- Holds a woven polypropylene mesh, 0.3 thick, over the air intake of a wall air conditioner. The user draws it out forward, washes it and pushes it back, without tools.
- Datum: wall face, underside of the unit, the filter's own middle; mm.
- It covers two openings: an upright one, 280 wide, from 102 to 206 up; and one in a sloping bed, 282 wide and 152 deep.
- The upright face lies 203 out at 94 up, 209 at 161 and 206 at 221. The bed rises from 209 out, 221.5 up, to 30 out, 269.5 up. A roof lies 278 up at the rear and 280 at the front.
- Side room: 297 at the front, 295 at the rear.
- To hold on to: two notches in the upright opening's lower edge, 5.6 wide, 70 each side of the middle, floors at 100.5 up, in a 2.5 wall.
- A closed cover leaves room to 218 out at 96 up.
- Two per unit: 600,000 a year.

One bent frame covers both openings, so there is no joint for dust to pass. It runs up the front, turns at a 4 mm radius and follows the bed back to 33 mm from the wall.

PP suits it: it takes washing and flexing, and it bonds to a mesh of the same plastic. The frame is moulded straight on to the mesh. The mesh is cut to the tool's size and slackens a little as the frame shrinks.

The frame is 2.2 mm thick. Bars 4 to 5.5 mm wide divide it into windows of about 65 × 50 mm, which support the mesh and leave most of the area open. The sides taper by 0.6° from 296 mm, so the frame enters the pocket freely and centres as it goes in.

Two hooks 3.6 mm wide drop 0.8 mm barbs behind the notches. A ramp on each lifts it over the edge, and the frame's weight keeps it down. A 30 mm tab at the foot takes the finger.

The part in FreeCAD (millimetres):

```python
"""Filter frame."""

import FreeCAD as App
import Part
from FreeCAD import Vector
import math

WALL = 2.5
DRAFT = 0.6
SEAM = ((-195, 39.5), 45, (14.5, (3, 80), (130, -30), (520, -21)))  # between front panel and shell
CROWN_Z = 161  # where the seam stands furthest from the wall
FILTER_BARB = 0.8
FILTER_HALF = 148
FILTER_T = 2.2
MESH_T = 0.3
BED = ((-209, 221.5), (-30, 269.5))
FILTER_WINDOW = (102, 206)
FILTER_HOOKS, FILTER_HOOK_W, FILTER_SILL = (-70, 70), 3.6, FILTER_WINDOW[0] - 1.5  # the hooks lie in notches of the sill


def polar(radius, angle):
    return Vector(radius * math.cos(math.radians(angle)), radius * math.sin(math.radians(angle)), 0)


def strip(points, thickness, radius, half):
    """A wall on the left of a line whose round corners all turn right."""
    rights = [(b - a).normalize().cross(Vector(1, 0, 0)) for a, b in zip(points, points[1:])]
    bends = [
        (point + (a + b) * (radius / (1 + a.dot(b))), a, b)
        for point, a, b in zip(points[1:-1], rights, rights[1:])
    ]
    edges = []
    ends = []
    for offset in (0, thickness):
        r = radius + offset
        first = points[0] - rights[0] * offset
        last = points[-1] - rights[-1] * offset
        at = first
        for centre, a, b in bends:
            start, end = centre - a * r, centre - b * r
            middle = centre - (a + b).normalize() * r
            edges.append(Part.LineSegment(at, start).toShape())
            edges.append(Part.Arc(start, middle, end).toShape())
            at = end
        edges.append(Part.LineSegment(at, last).toShape())
        ends.append((first, last))
    for p, q in zip(*ends):
        edges.append(Part.LineSegment(p, q).toShape())
    face = Part.Face(Part.Wire(Part.sortEdges(edges)[0]))
    return face.translated(Vector(-half, 0, 0)).extrude(Vector(2 * half, 0, 0))


def wedge(origin, width, depth, height=900):
    """A slab across x that thins by the draft, from a point onward along y."""
    x, z = width / 2, height / 2
    inset = depth * math.tan(math.radians(DRAFT))
    slab = Part.makeWedge(
        -x, 0, -z, -z + inset, -x + inset,
        x, depth, z, z - inset, x - inset,
    )
    return slab.translated(origin)


def seam_y(z, shift=0):
    """The seam at a height, shifted to its right."""
    start, heading, moves = SEAM
    at = Vector(start[0], start[1], 0) + polar(shift, heading - 90)
    for move in moves:
        if not isinstance(move, tuple):
            at = at + polar(move, heading)
            continue
        turn = math.copysign(1, move[1])
        radius = move[0] + shift * turn
        centre = at + polar(radius, heading + 90 * turn)
        heading += move[1]
        at = centre + polar(radius, heading - 90 * turn)
        if at.y > z:
            return centre.x - math.sqrt(radius**2 - (z - centre.y) ** 2)
    raise ValueError("the seam ends below this height")


def bed_z(y):
    return BED[0][1] + (y - BED[0][0]) * (BED[1][1] - BED[0][1]) / (BED[1][0] - BED[0][0])


def filter_run():
    """Up the front frame and back along the bed."""
    foot, head = FILTER_WINDOW[0] - 8, BED[1][0] - 3
    knee = seam_y(CROWN_Z) - 0.3
    return [
        Vector(0, seam_y(foot) - 0.6, foot),
        Vector(0, knee, 124),
        Vector(0, knee, bed_z(knee)),
        Vector(0, head, bed_z(head)),
    ]


def make_filter_mesh():
    bounds = Part.makeBox(
        2 * FILTER_HALF, 300, 300,
        Vector(-FILTER_HALF, BED[1][0] - 7 - 300, FILTER_WINDOW[0] + 3.5),
    )
    return strip(filter_run(), MESH_T, 4, FILTER_HALF - 3).common(bounds)


low, foot = FILTER_SILL, filter_run()[0]
catch = seam_y(low, WALL) + 0.25
root = seam_y(low) - 1.8
hook = [
    (root, low + 0.1),
    (catch, low + 0.2),
    (catch, low - FILTER_BARB),
    (catch + 1.2, low - FILTER_BARB),
    (catch + 4.8, low + 3.2),
    (catch + 4.8, low + 4),
    (root - 0.6, low + 4.2),
]

frame = strip(filter_run(), FILTER_T, 4, FILTER_HALF)
frame = frame.cut([
    Part.makeBox(65, 20, 50, Vector(x - 65 / 2, -220, z - 50 / 2))
    for x in (-105, -35, 35, 105)
    for z in (133, 187)
])

# the bed's windows open both square to the bed and straight up
bed = Vector(0, -119.5, bed_z(-119.5) - 0.1)
slope = Vector(0, BED[1][0] - BED[0][0], BED[1][1] - BED[0][1]).normalize()
normal = Vector(1, 0, 0).cross(slope)
u, v = Vector(65 / 2, 0, 0), slope * (50.5 / 2)
windows = []
for x in (-105, -35, 35, 105):
    for along in (-56, 0, 56):
        c = bed + Vector(x, 0, 0) + slope * along
        windows.append(
            Part.Face(Part.makePolygon([c - u - v, c + u - v, c + u + v, c - u + v, c - u - v]))
        )
frame = frame.cut([window.extrude(normal * 5) for window in windows])
frame = frame.cut([window.extrude(Vector(0, 0, 5)) for window in windows])

frame = frame.common(wedge(Vector(0, -225, 200), 2 * FILTER_HALF - 0.1, 200))

for x in FILTER_HOOKS:  # their ramps meet the sill while the filter still climbs the bed
    # a window under the barb
    frame = frame.cut(
        Part.makeBox(
            FILTER_HOOK_W + 1, 16, 2.5,
            Vector(x - (FILTER_HOOK_W + 1) / 2, catch - 8, low + 0.1 - 2.5),
        )
    )
    outline = [Vector(x - FILTER_HOOK_W, y, z) for y, z in hook + hook[:1]]
    rib = Part.Face(Part.makePolygon(outline)).extrude(Vector(2 * FILTER_HOOK_W, 0, 0))
    rib = rib.common(wedge(Vector(x, root - 1, low), FILTER_HOOK_W, 15))
    frame = frame.fuse(rib)

# the finger tab
tab_root = Vector(0, foot.y - 1, foot.z + 2)
tab = wedge(tab_root, 30, 8, 1.8).rotated(tab_root, Vector(0, 0, 1), 180)
frame = frame.fuse(tab).cut(make_filter_mesh())

result = frame.removeSplitter()
Part.show(result)
```
